The robot's left shoulder wears a leaf-shaped cap that rises with the arm. Its inner end would hit the shoulder bracket on the way, so that end must be a separate piece which stays on the bracket and continues the leaf to the chest.

Datum: the arm's fore-and-aft roll axis; x outward, y to the rear, z up. The moving cap's inner edge sweeps a radius of 71.5. Where you meet it, the cap is 2.5 thick, its crest about 58 high, and it spans roughly y = -57 to 46, drooping about 19 at the front edge and 8 at the rear. The chest's flat side is at x = -90.

The bracket's top edge is at z = 30, 10 wide about x = -78, with M3 threads at y = 12 and 30. Gloss black, only knocks to bear, one a year.

To look like one leaf, this piece takes the cap's own surface and simply carries on inward, with the same 2.5 mm wall. Its outer end is cut to a 72.5 mm radius about the roll axis, so the gap to the moving cap is 1 mm. At the crest the inner end stops at x = -84, and its drooping edges stay at least 4 mm from the chest.

One post holds it. The post is 9 mm wide, to sit within the bracket's 10 mm edge, and 27 long, to span both threads. It rises from z = 30 until it merges with the leaf.

Screws through its full height would be long, so 6.5 mm wells let the heads drop to 3 mm above the bracket, and short M3 button screws do.

A thin arched skin with a post under it suits powder printing in PA12; paint gives the gloss.

The model, in FreeCAD:

```python
"""Cap root L. The cap's inner end stays on the shoulder bracket, and the rest swings under it."""

import FreeCAD as App
import Part
from FreeCAD import Vector

CLEAR = {2: 2.4, 2.5: 2.9, 3: 3.4, 4: 4.5, 5: 5.5, 6: 6.6}
WALL_BACK = 9
CHEEK_T = 10
SHELL_WALL = 2.5
FRAME_X = 176
SHOULDER_X = 278
SHOULDER_FACE = FRAME_X + WALL_BACK
SHOULDER_FLANGE_T = 10
SHOULDER_R = 30
CAP_ROWS = [(-84, 63, -44, 42, 14, 8), (-62, 61, -54, 45, 18, 9), (-38, 57, -58, 46, 19, 8), (-12, 52, -59, 46, 17, 5), (16, 42, -59, 46, 13, 2), (42, 23, -58, 46, 12, 3),
            (62, 0, -52, 39, 10, 5), (74, -21, -38, 24, 7, 4), (78, -42, -14, 0, 1, 1)]  # along the crest: outward, up; front and back edge, and how far each droops
ROOT_SCREW_YS = (12, 30)
CAP_SWEEP = 71.5
Y, Z = Vector(0, 1, 0), Vector(0, 0, 1)


def drilled(shape, places, d, depth):
    """Holes that go down from each place."""
    for p in places:
        shape = shape.cut(Part.makeCylinder(d / 2, depth, p - Z * depth))
    return shape


def slot(a, b, w):
    """The face of a slot along y between the centres a and b."""
    r = w / 2
    side, end = Vector(r, 0, 0), Vector(0, r, 0)
    return Part.Face(Part.Wire([
        Part.LineSegment(a + side, b + side).toShape(),
        Part.Arc(b + side, b + end, b - side).toShape(),
        Part.LineSegment(b - side, a - side).toShape(),
        Part.Arc(a - side, a - end, a + side).toShape(),
    ]))


def spline(points):
    curve = Part.BSplineCurve()
    curve.interpolate(points)
    return curve


def cap_leaf():
    """A leaf that slopes from the chest's side over the shoulder to a point."""
    sections = []
    for k, (x, z, front, back, front_droop, back_droop) in enumerate(CAP_ROWS):
        a, b = CAP_ROWS[max(k - 1, 0)], CAP_ROWS[min(k + 1, len(CAP_ROWS) - 1)]
        out = Vector(a[1] - b[1], 0, b[0] - a[0])
        out.normalize()
        arch = [Vector(x, front + t * (back - front), z) - out * droop
                for t, droop in ((0, front_droop), (0.15, 0.3 * front_droop), (0.5, 0), (0.8, 0.3 * back_droop), (1, back_droop))]
        top = spline(arch)
        under = [p + top.tangent(top.parameter(p))[0].cross(Y.cross(out)) * SHELL_WALL for p in arch]
        sections.append(Part.Wire([
            top.toShape(),
            Part.LineSegment(arch[-1], under[-1]).toShape(),
            spline(under[::-1]).toShape(),
            Part.LineSegment(under[0], arch[0]).toShape(),
        ]))
    return Part.makeLoft(sections, True, False, False, 8)


def beyond_sweep(r):
    block = Part.makeBox(100, 140, 100, Vector(-100, -70, 0))
    return block.cut(Part.makeCylinder(r, 140, Vector(0, -70, 0), Y))


def root_screws(z):
    return [Vector(CHEEK_T / 2 - (SHOULDER_X - SHOULDER_FACE - SHOULDER_FLANGE_T), y, z) for y in ROOT_SCREW_YS]


top = CAP_ROWS[0][1]
leaf = cap_leaf()
root = leaf.common(beyond_sweep(CAP_SWEEP + 1))

# The post for the screws ends at the leaf's underside
post = slot(*root_screws(SHOULDER_R), CHEEK_T - 1).extrude(Z * (top + 10 - SHOULDER_R))
post = min(post.cut(root).Solids, key=lambda s: s.CenterOfMass.z)
root = root.fuse(post).removeSplitter()

root = drilled(root, root_screws(top + 1), 6.5, top - SHOULDER_R - 2)
root = drilled(root, root_screws(top), CLEAR[3], top)

result = root
Part.show(result)
```
